The battery of a glass lifter is loaded from the back of the housing. Design the box that holds it.

Use the centre of the box's open side as datum, x lengthwise. The battery is 151 x 94 x 65 mm and weighs 2.6 kg. It lies flat behind a foam pad on the lid, squeezed to 7 mm. Allow 3 mm at one end for foam, and 15 mm along one long side for its terminals, fuse and rubber stops.

The box passes through an opening of 164 x 115 mm in the 2 mm back panel. Lid and box share four M5 screws on 182 x 50 mm, into nuts in that panel. Slots 26 mm wide at both ends of the opening leave room for fingers, because the battery must be pulled out by hand. Two leads leave through a 9 mm grommet in the end wall at -x, at y = -46 and 40 mm deep.

The lifter turns over in use. 100 a year.

The battery and its clearances give the inside: 151 + 3 = 154 mm, 94 + 15 = 109 mm, and 65 + 7 = 72 mm deep. I cut one blank of 2 mm 5052 by laser and fold up four walls and two flanges. Outside it measures 158 x 113 mm, so it passes the opening with 3 mm and 1 mm a side.

Only the end walls have flanges, because the screws lie beyond the ends. They make the box 200 mm long overall, with 5.5 mm holes for the M5 screws. Clamped between lid and panel, they carry the battery whichever way the lifter is turned.

Each end has a notch, 26 mm wide and 35 mm deep, through flange and wall. The battery starts 7 mm inside, so 28 mm of its end is bare for the fingers.

Inside bend radii are 2 mm, and the walls stop short of the corners so that they fold without touching. The corners stay open, since the box need not be tight.

CAD program (FreeCAD, mm):

```python
"""Battery case."""

import FreeCAD as App
import Part
from FreeCAD import Vector

CLEAR = {3: 3.4, 4: 4.5, 5: 5.5, 8: 9}
SHEET, SHEET_R = 2, 2
FOLD = SHEET + SHEET_R
CASE_IN = (154, 109, 72)
CASE_FLANGE = 200
CASE_SCREWS = (182, 50)
GROMMET_AT = (-46, 40)
GROMMET_HOLE = 9
FINGER_W = 26
FINGER_H = 35

X, Y, Z = Vector(1, 0, 0), Vector(0, 1, 0), Vector(0, 0, 1)


def outline(points, across):
    """An upright face through square corners (across, z), or (across, z, radius) where they are rounded."""
    corners = [across * p[0] + Z * p[1] for p in points]
    edges, ends = [], []
    for i, corner in enumerate(corners):
        if len(points[i]) == 3:
            radius = points[i][2]
            back = (corners[i - 1] - corner).normalize()
            ahead = (corners[(i + 1) % len(corners)] - corner).normalize()
            start, end = corner + back * radius, corner + ahead * radius
            middle = corner + (back + ahead) * (radius * (1 - 0.5 ** 0.5))
            ends.append((start, end))
            edges.append((start, middle, end))
        else:
            ends.append((corner, corner))
            edges.append(None)
    shapes = []
    for i, arc in enumerate(edges):
        if arc:
            shapes.append(Part.Arc(*arc).toShape())
        shapes.append(Part.LineSegment(ends[i][1], ends[(i + 1) % len(ends)][0]).toShape())
    return Part.Face(Part.Wire(shapes))


def extrude_both(face, along):
    """Extrudes a face by the vector each way."""
    return face.translated(along * -1).extrude(along * 2)


x, y, h = CASE_IN[0] / 2, CASE_IN[1] / 2, CASE_IN[2]

side = extrude_both(outline([(0, h), (x, h, SHEET_R), (x, 0, FOLD), (CASE_FLANGE / 2, 0), (CASE_FLANGE / 2, SHEET), (x + SHEET, SHEET, SHEET_R),
                             (x + SHEET, h + SHEET, FOLD), (0, h + SHEET)], X), Y * (y - SHEET_R))
sides = side.fuse(side.mirror(Vector(), X)).removeSplitter()

end = extrude_both(outline([(0, h), (y, h, SHEET_R), (y, SHEET), (y + SHEET, SHEET), (y + SHEET, h + SHEET, FOLD), (0, h + SHEET)], Y), X * (x - SHEET_R))
ends = end.fuse(end.mirror(Vector(), Y)).removeSplitter()

part = sides.fuse(ends).removeSplitter()

w, top = FINGER_W / 2, FINGER_H - FINGER_W / 2
finger = Part.makePolygon([Vector(0, -w, top), Vector(0, -w, -FINGER_H), Vector(0, w, -FINGER_H), Vector(0, w, top)])
finger_arc = Part.Arc(Vector(0, w, top), Vector(0, 0, FINGER_H), Vector(0, -w, top)).toShape()
part = part.cut(extrude_both(Part.Face(Part.Wire(finger.Edges + [finger_arc])), X * CASE_FLANGE))

holes = [Part.makeCylinder(GROMMET_HOLE / 2, 3 * SHEET, Vector(-x - 2 * SHEET, *GROMMET_AT), X)]
for sx in (-1, 1):
    for sy in (-1, 1):
        at = Vector(sx * CASE_SCREWS[0] / 2, sy * CASE_SCREWS[1] / 2, -SHEET)
        holes.append(Part.makeCylinder(CLEAR[5] / 2, 3 * SHEET, at))
part = part.cut(holes)

result = part.removeSplitter()
Part.show(result)
```
